A palm-size quadcopter needs a hood over its circuit board, one that also shows at a glance which end is the nose. Measure from the craft's centre in the seam between its shells: nose −y, z up, mm.

- It stands on the deck from y = −26.5 to 28; the deck is about 6 high beside its flanks.
- Beyond the deck it meets the frame's keel at z = 0. Half widths: 4.8 at y = −38, 11.3 at −30, 15.1 at −2, 8.7 at 32, 1.6 at the keel's end at 39.1.
- The keel's nose has a gap 6.4 wide, back to y = −31.3.
- Board sockets reach z = 7 and the aerial z = 9.
- Two 1.4 x 4 screws come from below at y = −28.5 and 30.3. Their heads bear at z = −2.2; above are seats 3.06 across, with floors at z = −1.2.
- Top no higher than z = 13.
- A hand may press down with 50 N.
- 100,000 a year, from a tool without slides.

A hump carries a hand's load round to its rim better than a flat lid of the same wall. This one is injection moulded in ABS and rises to about z = 12.9.

The wall is about 1.2 mm over the hood and 0.92 mm in the sunk side panels and the tail. Over the last 12 mm ahead of the tail's step, hood and panels thicken by up to 0.35 mm. A raised spine thickens the crown, where the hand lands. Whether that holds 50 N is to be tested on samples.

The nose forks round the keel's gap, with a ribbed channel between the prongs, and the tail runs to a point behind a small step. The two ends can't be confused.

Two posts reach down into the frame's seats and take the screws. The front post stands at most 0.4 mm from the inside of the gap's wall. A web about 2.5 mm wide joins the two, since the tool would otherwise need a blade of steel that thin. The gap's sides have 4° of draft.

The model, in FreeCAD:

```python
"""Canopy."""

import math
import FreeCAD as App
import Part
from FreeCAD import Vector

AXIS = 42  # from the middle to each rotor, along x and y
WALL = 0.92  # just over the least that ABS fills
DRAFT = 1.5
SLOPE = math.tan(math.radians(DRAFT))
RING_R = 30.5
BORE_R = 24
RING_H = 4
WAIST, WAIST_R = 19.5, 10
DECK_FRONT, DECK_REAR, CORNER_R = -26.5, 28, 2.5
LEAN = 14
KNEE, KNEE_R, SHOULDER, DECK_H = 2.8, 3.6, 17, 5  # the top turns at the knee into a shoulder of that slope
LIP_W = 2.1
DISH_R = 36
FAIRING = [(-26, 16.2, 2.8, 18, 2.8), (-22, 15.4, 4.8, 20, 3.9), (-15, 14.2, 5.8, 21, 4.1), (-10, 13.5, 6.1, 18.6, 4.5), (-5, 13.5, 6.1, 16, 4.8), (2, 13.5, 5.9, 14.5, 5.3),
           (9.5, 13.1, 6, 15.8, 5), (15, 12.6, 5.9, 19.2, 4.7), (21, 13.4, 5.2, 19.5, 3.9), (26, 15.6, 2.8, 17.5, 2.8)]
PILOT_D = 1.1
BOSS_D = 3
SPIGOT = -1.2
CANOPY_SCREWS = (-28.5, 30.3)
POST_WEB_W = 2.7  # at z = 12, and less below by its draft; joins the canopy's front post to the wall of the notch
SPOKE_LINE = -1.7
BODY = [(-38, 4.8, 2.4, 1.3, 2.6), (-36.5, 6.8, 3.7, 2, 2.6), (-34, 9, 5.2, 3, 2.6), (-30, 11.3, 7, 4.4, 2.6), (-24, 13.4, 9, 5.8, 2.5),
        (-14, 14.8, 11.1, 7, 2.35), (-2, 15.1, 12.2, 7, 2.2), (8, 14.7, 12.5, 7, 2.15), (16, 13.8, 11.7, 6.8, 2.15), (26, 11.8, 9.5, 6, 2.2),
        (32, 9.4, 7.7, 5, 2.2), (36, 6.9, 5.9, 3.8, 2.2), (38.5, 4.2, 3.7, 2.4, 2.2), (39.6, 2, 1.8, 1.3, 2.2)]
SPINE_RISE, PANEL_SINK = 0.35, 0.25
TAIL_FROM, TAIL_STEP = 25.5, 0.6
SPINE = [(0, -24.5), (4.9, -22.4), (7.3, -14), (6.1, 0), (5.8, 12), (6.2, 24), (5.3, 31), (2.8, 35.7), (0, 36.8)]
PANEL, PANEL_LOW = [(12.4, -16.5), (8.9, -9), (7.4, 0), (7.3, 11), (8.2, 22.4)], 6.9
LAMP, LAMP_LOW = [(6.2, -36), (6.2, -31.5), (11.3, -23.8), (14, -25.5), (14, -36)], 3.7
LAMP_KINK, LAMP_STEP = -28.6, 0.8
TAIL_LAMP = [(7.5, 29), (8.8, 29), (7.5, 32.2), (6.2, 33)]
NOTCH_W, NOTCH_TO, NOTCH_DRAFT, PRONG_R = 6.4, -31.3, 4, 1.5
CHANNEL_W, CHANNEL_FLOOR = 7.2, [(-32, 5.3), (-24.2, 8.1)]  # y, z
NOSE_RIBS, NOSE_RIB_FROM, NOSE_RIB_PITCH, NOSE_RIB_R = 3, -29.7, 2.1, 0.95
HUBS = [Vector(sx * AXIS, sy * AXIS, 0) for sx in (-1, 1) for sy in (-1, 1)]
UP = Vector(0, 0, 1)


def both_sides(half):
    """An outline that is symmetric about x = 0, from its +x half."""
    return [*half, *((-x, y) for x, y in reversed(half) if x)]


def mirrored(shape):
    """The shape's copy on the other side of x = 0."""
    return shape.mirror(Vector(0, 0, 0), Vector(1, 0, 0))


def polygon(points):
    """A closed wire through the points."""
    return Part.makePolygon([*points, points[0]])


def block(x0, x1, y0, y1, root, tip, draft=DRAFT):
    """A rectangle at height root, drawn to height tip with draft."""
    x, y, height = abs(x1 - x0) / 2, abs(y1 - y0) / 2, abs(tip - root)
    inset = height * math.tan(math.radians(draft))
    solid = Part.makeWedge(-x, 0, -y, inset - y, inset - x, x, height, y, y - inset, x - inset)
    turn = App.Rotation(Vector(1, 0, 0), 90 if tip > root else -90)
    solid.Placement = App.Placement(Vector((x0 + x1) / 2, (y0 + y1) / 2, root), turn)
    return solid


def turned(profile):
    """A solid of revolution about z, through (radius, height)."""
    return Part.Face(polygon([Vector(r, 0, z) for r, z in profile])).revolve(Vector(0, 0, 0), UP, 360)


def prism(outline, low, high):
    """A plan outline or wire, from low to high."""
    wire = polygon([Vector(x, y, 0) for x, y in outline]) if isinstance(outline, list) else outline
    face = Part.Face(wire)
    face.translate(Vector(0, 0, low))
    return face.extrude(Vector(0, 0, high - low))


def edge_profile(start, inward):
    """Up from the seam at LEAN, round the knee, then in at the shoulder's slope to the height of the deck."""
    lean, rise = math.radians(LEAN), math.radians(SHOULDER)
    reach = KNEE_R * math.tan((math.pi / 2 - lean - rise) / 2)
    a = KNEE * math.tan(lean) - reach * math.sin(lean) + KNEE_R * math.cos(lean)
    z = KNEE - reach * math.cos(lean) - KNEE_R * math.sin(lean)
    arc = [(a - KNEE_R * math.cos(t), z + KNEE_R * math.sin(t)) for t in (lean, (lean + math.pi / 2 - rise) / 2, math.pi / 2 - rise)]
    top = (arc[-1][0] + (DECK_H - arc[-1][1]) / math.tan(rise), DECK_H)
    p = [start + inward * a + UP * z for a, z in ((0, 0), *arc, top)]
    return Part.Wire([Part.LineSegment(p[0], p[1]).toShape(), Part.Arc(p[1], p[2], p[3]).toShape(), Part.LineSegment(p[3], p[4]).toShape()])


def edge_swept():
    """The outline of rings, arms and waist in the seam, closed by the edge's profile that runs all round it."""
    walls, flank, waist_ends = [], [], []
    for way, end in ((-1, DECK_FRONT), (1, DECK_REAR)):
        hub = Vector(AXIS, way * AXIS, 0)
        first = Vector(AXIS - math.sqrt((RING_R + CORNER_R) ** 2 - (AXIS - abs(end) - CORNER_R) ** 2), end + way * CORNER_R, 0)
        last = Vector(WAIST + WAIST_R, way * (AXIS - math.sqrt((RING_R + WAIST_R) ** 2 - (AXIS - WAIST - WAIST_R) ** 2)), 0)
        to_first, to_last = (first - hub).normalize(), (last - hub).normalize()
        back, side = Vector(0, -way, 0), Vector(-1, 0, 0)
        walls.append(edge_profile(Vector(-first.x, end, 0), back).extrude(Vector(2 * first.x, 0, 0)))
        flank.append(edge_profile(Vector(first.x, end, 0), back).revolve(first, UP * way, math.degrees(back.getAngle(hub - first))))
        flank.append(edge_profile(hub + to_first * RING_R, to_first * -1).revolve(hub, UP * -way, 360 - math.degrees(to_first.getAngle(to_last))))
        flank.append(edge_profile(Vector(WAIST, last.y, 0), side).revolve(last, UP * -way, math.degrees(side.getAngle(hub - last))))
        waist_ends.append(last.y)
    y0, y1 = waist_ends
    flank.append(edge_profile(Vector(WAIST, y0, 0), Vector(-1, 0, 0)).extrude(Vector(0, y1 - y0, 0)))
    walls += flank + [mirrored(wall) for wall in flank]
    faces = [face for wall in walls for face in wall.Faces]
    for z in (0, DECK_H):
        rim = [e for wall in walls for e in wall.Edges if all(abs(v.Z - z) < 1e-6 for v in e.Vertexes)]
        faces.append(Part.Face(Part.Wire(Part.sortEdges(rim)[0])))
    return Part.Solid(Part.Shell(faces))


def bore_r(z):
    """The radius of a ring's opening at height z: BORE_R at SPOKE_LINE, and wider above."""
    return BORE_R + (z - SPOKE_LINE) * SLOPE * 2 / 3


def fairing():
    """Along the +x flank. Its sides fall away from the two creases, into the deck."""
    sections = []
    for y, x0, z0, x1, z1 in even(FAIRING, 18):
        sections.append(polygon([Vector(x, y, z) for x, z in ((x0 - 2.6, z0 - 1.6), (x0, z0), (x1, z1), (x1 + 1.4, z1 - 2), (x0 - 1, 0.5))]))
    return Part.makeLoft(sections, True, False, False, 8)


def deck():
    """Ring tops, arms and deck as one solid."""
    solid = edge_swept()
    dish = turned([(0, -1), (bore_r(-1), -1), (bore_r(RING_H), RING_H), (BORE_R + LIP_W, RING_H), (DISH_R + 2, DECK_H + 0.2), (0, DECK_H + 1)])
    for hub in HUBS:
        solid = solid.cut(dish.translated(hub))
    flank = fairing()
    return solid.fuse(flank).fuse(mirrored(flank))


def even(rows, count=30):
    """Rows at even steps, on curves through the given ones that never overshoot."""
    steps = [math.hypot(b[0] - a[0], b[1] - a[1]) for a, b in zip(rows, rows[1:])]
    rates = [[(v - u) / h for u, v in zip(a, b)] for a, b, h in zip(rows, rows[1:], steps)]
    slopes = [rates[0], *([2 * p * q / (p + q) if p * q > 0 else 0 for p, q in zip(a, b)] for a, b in zip(rates, rates[1:])), rates[-1]]
    starts, out = [0], []
    for h in steps:
        starts.append(starts[-1] + h)
    for s in (i * starts[-1] / (count - 1) for i in range(count)):
        k = max(j for j in range(len(steps)) if starts[j] <= s)
        t, h = (s - starts[k]) / steps[k], steps[k]
        out.append([(1 + 2 * t) * (1 - t) ** 2 * a + t * (1 - t) ** 2 * h * p + t * t * (3 - 2 * t) * b + t * t * (t - 1) * h * q for a, b, p, q in zip(rows[k], rows[k + 1], slopes[k], slopes[k + 1])])
    return out


def arch(y, half, high, n):
    """A section of the body, which leans in from the seam and runs a little past it."""
    points = []
    for t in (math.radians(15 * k) for k in range(-1, 14)):
        r = (abs(math.cos(t)) ** n + abs(math.sin(t)) ** n) ** (-1 / n)
        z = high * r * math.sin(t)
        points.append(Vector((half - 0.06 * z) * r * math.cos(t) if z >= 0 else math.copysign(half - 0.03 * z, math.cos(t)), y, z))
    curve = Part.BSplineCurve()
    curve.interpolate(Points=points, Parameters=[float(k) for k in range(len(points))])
    return Part.Wire([curve.toShape(), Part.LineSegment(points[-1], points[0]).toShape()])


def hump(inset=0, tail=0, start=-99, end=99):
    """The body's skin above the seam, moved in by inset, and by tail more toward the rear."""
    rows, sections = even([(y, half, high, n) for y, half, high, _, n in BODY]), []
    for k, (y, half, high, n) in enumerate(rows):
        if start <= y <= end:
            a, b = rows[max(k - 1, 0)], rows[min(k + 1, len(rows) - 1)]
            wide, tall = ((b[i] - a[i]) / (b[0] - a[0]) for i in (1, 2))
            ramp = min(max((y - TAIL_FROM + 12) / 10, 0), 1)
            depth, mean = inset + tail * ramp * ramp * (3 - 2 * ramp), (wide + tall) / 2
            shift = depth * mean / math.hypot(1, mean)
            sections.append(arch(y + shift, half + wide * shift - depth * math.hypot(1, wide), high + tall * shift - depth * math.hypot(1, tall), n))
    return Part.makeLoft(sections, True, False, False, 8)


def notch(grown=0):
    """The gap between the prongs of the nose; it opens away from the seam, and rounds their tips."""
    sections = []
    for z in (-3, 9):
        reach = grown + z * math.tan(math.radians(NOTCH_DRAFT))
        half, back, tip = NOTCH_W / 2 + reach, NOTCH_TO + reach, BODY[0][0] + reach + 0.05
        bend = PRONG_R * (1 - math.sqrt(0.5))
        outline = both_sides([(WAIST, BODY[0][0] - 4), (WAIST, tip), (half + PRONG_R, tip), (half + bend, tip + bend), (half, tip + PRONG_R), (half, back)])
        p = [Vector(x, y, z) for x, y in outline]
        edges = []
        for run in ((0, 1), (1, 2), (2, 3, 4), (4, 5), (5, 6), (6, 7), (7, 8, 9), (9, 10), (10, 11), (11, 0)):
            points = [p[i] for i in run]
            edges.append((Part.Arc(*points) if len(run) == 3 else Part.LineSegment(*points)).toShape())
        sections.append(Part.Wire(edges))
    return Part.makeLoft(sections, True, True)


def floor_at(y):
    (y0, z0), (y1, z1) = CHANNEL_FLOOR
    return z0 + (z1 - z0) * (y - y0) / (y1 - y0)


def channel(grown=0):
    """What is taken out between the prongs, above the ribbed floor."""
    (y0, z0), (y1, z1) = CHANNEL_FLOOR
    half = CHANNEL_W / 2 + grown
    outline = [(y0, z0 - grown), (y1 + grown, z1 - 0.7 * grown), (y1 + grown + 0.2, z1 + 4), (y0, z1 + 4)]
    solid = Part.Face(polygon([Vector(-half, y, z) for y, z in outline])).extrude(Vector(2 * half, 0, 0))
    if not grown:
        for y in (NOSE_RIB_FROM + k * NOSE_RIB_PITCH for k in range(NOSE_RIBS)):
            solid = solid.cut(Part.makeCylinder(NOSE_RIB_R, 2 * half + 2, Vector(half + 1, y, floor_at(y) - 0.4), Vector(-1, 0, 0)))
    return solid


def canopy_skin():
    """The canopy as a solid: hood, tail, spine, side panels, lamps and forked nose."""
    curve = Part.BSplineCurve()
    curve.interpolate(Points=[Vector(x, y, 0) for x, y in both_sides(SPINE)], PeriodicFlag=True)
    spine = Part.Wire([curve.toShape()])
    curve = Part.BSplineCurve()
    curve.interpolate(Points=[Vector(x, y, 0) for x, y in PANEL])
    rest = [PANEL[-1], (WAIST, PANEL[-1][1] - 5), (WAIST, PANEL[0][1] - 3), PANEL[0]]
    panel = Part.Wire([curve.toShape(), *Part.makePolygon([Vector(x, y, 0) for x, y in rest]).Edges])
    lamp = prism(LAMP, LAMP_LOW, 15).cut(block(0, WAIST, LAMP_KINK, 0, 0, LAMP_LOW + LAMP_STEP))
    recesses = [prism(panel, PANEL_LOW, 15), lamp]
    tail_lamp = prism(TAIL_LAMP, 1, 15)
    sunk = hump(PANEL_SINK)

    skin = hump().common(Part.makeBox(100, 100, 100, Vector(-50, TAIL_FROM - 100, -50)))
    for recess in recesses:
        for copy in (recess, mirrored(recess)):
            skin = skin.cut(copy.cut(sunk))
    skin = skin.fuse(hump(TAIL_STEP, start=TAIL_FROM - 6))
    skin = skin.fuse(hump(-SPINE_RISE).common(prism(spine, 1, 15)))
    for copy in (tail_lamp, mirrored(tail_lamp)):
        skin = skin.fuse(sunk.common(copy))
    return skin.cut(notch()).cut(channel())


def canopy_room():
    room = hump(WALL + PANEL_SINK, TAIL_STEP - PANEL_SINK, start=-36, end=37)
    return room.cut(notch(WALL)).cut(channel(WALL + 0.1))


def canopy_bed():
    """What the canopy's rim stands on: the deck, and the seam at nose and tail."""
    below = Part.makeBox(4 * WAIST, 2 * AXIS + 20, 10, Vector(-2 * WAIST, -AXIS - 10, -10))
    return below.fuse(deck()).translated(Vector(0, 0, 0.04))


def boss(top):
    """A screw boss that hangs from a cover, through the seam, into its seat in the frame."""
    r, height = (BOSS_D - 0.1) / 2, top - SPIGOT
    solid = Part.makeCone(r, r + height * SLOPE / 2, height, Vector(0, 0, SPIGOT))
    return solid.makeChamfer(0.2, [e for e in solid.Edges if e.CenterOfMass.z < SPIGOT + 0.01])


def pilot(depth):
    """A screw's pilot hole, up from z = 0, with its lead-in."""
    r = PILOT_D / 2
    return turned([(0, -0.1), (r + 0.25, -0.1), (r + 0.01, 0.25), (r - 0.01, depth), (0, depth)])


def canopy_posts():
    """The two posts, which run on past the wall over them. A web joins the front one to the notch's wall."""
    post, hole = boss(12), pilot(6).translated(Vector(0, 0, SPIGOT))
    web = block(-POST_WEB_W / 2, POST_WEB_W / 2, NOTCH_TO - CANOPY_SCREWS[0], 0, 12, 0.3, DRAFT / 2)
    return [solid.cut(hole).translated(Vector(0, y, 0)) for y, solid in zip(CANOPY_SCREWS, (post.fuse(web), post))]


def canopy_hollow():
    """All that the inside of the canopy leaves free."""
    hollow = canopy_bed().fuse(canopy_room())
    for post in canopy_posts():
        hollow = hollow.cut(post)
    return hollow


def make_canopy():
    return canopy_skin().cut(canopy_hollow()).removeSplitter()


result = make_canopy()
Part.show(result)
```
